The control cabinet under a robot arm has a hinged door between two horizontal rails, one above and one below it. This part is that rail.

- It fits between two legs of 38.1 mm square steel tube, 483.8 mm apart, and joins them rigidly.
- The door turns on an M5 pivot screw at each rail. The pivot axis lies 11.9 mm from the rail's end at the hinge side and 8 mm behind its front face.
- The door weighs about 2.2 kg and hangs 2 mm clear of the rail.
- Only the outside of the rail can be reached once it is in the frame.
- Upper and lower rail should be the same part if possible: 600 a year.

A length of 38.1 mm square tube matches the legs' faces, so I saw S235 tube with a 2.5 mm wall to 483.8 mm and weld it in.

The wall would hold only about three turns of an M5 thread, too few for a pivot that is worked daily. A blind rivet nut gives a longer thread and is set from outside. It needs a 7 mm hole, countersunk to 9 mm so that its head lies flush and leaves the door's 2 mm gap free. At 8 mm from the front face, the countersink just clears the tube's 3.5 mm corner radius.

The upper rail is the lower one turned over end for end, which moves a single hole to the wrong side of the door. I therefore drill two, each 11.9 mm from its end. One rail then serves both places, and one hole in each stays unused.

The part in build123d (millimetres):

```python
"""Drilled rail, drawn upright: its length runs up Z from one end at z = 0, its front face looks to -X, and the face toward the door to +Y."""

import math
from collections import namedtuple
from build123d import *

SIDE = 560
TUBE, TUBE_WALL, TUBE_R = 38.1, 2.5, 3.5
SPAN = SIDE - 2 * TUBE
HINGE_X = 230
HINGE_IN = 8
RIVET_NUT_HOLE = 7
RIVET_NUT_HEAD = 9
PITCH = {3: 0.5, 4: 0.7, 5: 0.8, 6: 1, 8: 1.25, 10: 1.5, 12: 1.75}  # ISO 261, coarse
POINT = 140
Holes = namedtuple("Holes", "name plane points d depth kind through seat cone pitch point", defaults=("drill", False, None, 0, 0, POINT))


def tan(angle):
    return math.tan(math.radians(angle))


def tap_drill(holes):
    """Pitch, core size and drilled depth of a tapped hole."""
    pitch = holes.pitch or PITCH[holes.d]
    return pitch, round(holes.d - pitch + 0.01, 1), holes.depth + 2.5 * pitch


def turned(*points):
    """A solid of revolution about Z through (radius, z); a third number rounds that corner."""
    with BuildPart() as part:
        revolve(Plane.XZ * outline(*points), Axis.Z)
    return part.part


def outline(*points):
    """A polygon through (x, y); a third number rounds that corner."""
    if sum(a[0] * b[1] - a[1] * b[0] for a, b in zip(points, points[1:] + points[:1])) < 0:
        points = points[::-1]
    with BuildSketch() as sketch:
        Polygon(*[p[:2] for p in points], align=None)
        for p in points:
            if len(p) > 2:
                fillet(sketch.vertices().sort_by_distance((*p[:2], 0))[0], p[2])
    return sketch.sketch


def cut(*shapes):
    add(list(shapes), mode=Mode.SUBTRACT)


def drill(*groups):
    """Drills, taps or reams each group of holes into the part being built."""
    for h in groups:
        r, top = h.d / 2, 4
        if h.through:
            wall = [(r, -h.depth - 1.5), (0, -h.depth - 1.5)]
        elif h.kind == "tap":
            _, core, deep = tap_drill(h)
            wall = [(r, -h.depth), (core / 2, -h.depth), (core / 2, -deep), (0, -deep - core / 2 / tan(h.point / 2))]
        elif h.kind == "ream" and h.point == POINT:
            wall = [(r, -h.depth), (r - 0.1, -h.depth), (r - 0.1, -h.depth - 1), (0, -h.depth - 1 - (r - 0.1) / tan(h.point / 2))]
        else:
            wall = [(r, -h.depth), (0, -h.depth - r / tan(h.point / 2))]
        if h.seat:
            mouth = [(h.seat[0] / 2, top), (h.seat[0] / 2, -h.seat[1]), (r, -h.seat[1])]
        elif h.cone:
            mouth = [(h.cone / 2, top), (h.cone / 2, 0), (r, r - h.cone / 2)]
        else:
            mouth = [(r, top)]
        tool = turned((0, top), *mouth, *wall)
        cut(*[h.plane.location * Pos(x, y) * tool for x, y in h.points])


RAIL_HOLES = Holes("rivet nut of the door's pivot", Plane((0, TUBE / 2, SPAN / 2), (1, 0, 0), (0, 1, 0)), [(HINGE_IN - TUBE / 2, s * HINGE_X) for s in (-1, 1)], RIVET_NUT_HOLE, TUBE_WALL, through=True, cone=RIVET_NUT_HEAD)


def square_tube(length):
    with BuildPart() as tube:
        with BuildSketch():
            RectangleRounded(TUBE, TUBE, TUBE_R)
            RectangleRounded(TUBE - 2 * TUBE_WALL, TUBE - 2 * TUBE_WALL, TUBE_R - TUBE_WALL, mode=Mode.SUBTRACT)
        extrude(amount=length)
    return tube.part


with BuildPart() as rail:
    add(square_tube(SPAN))
    drill(RAIL_HOLES)

result = rail.part
```
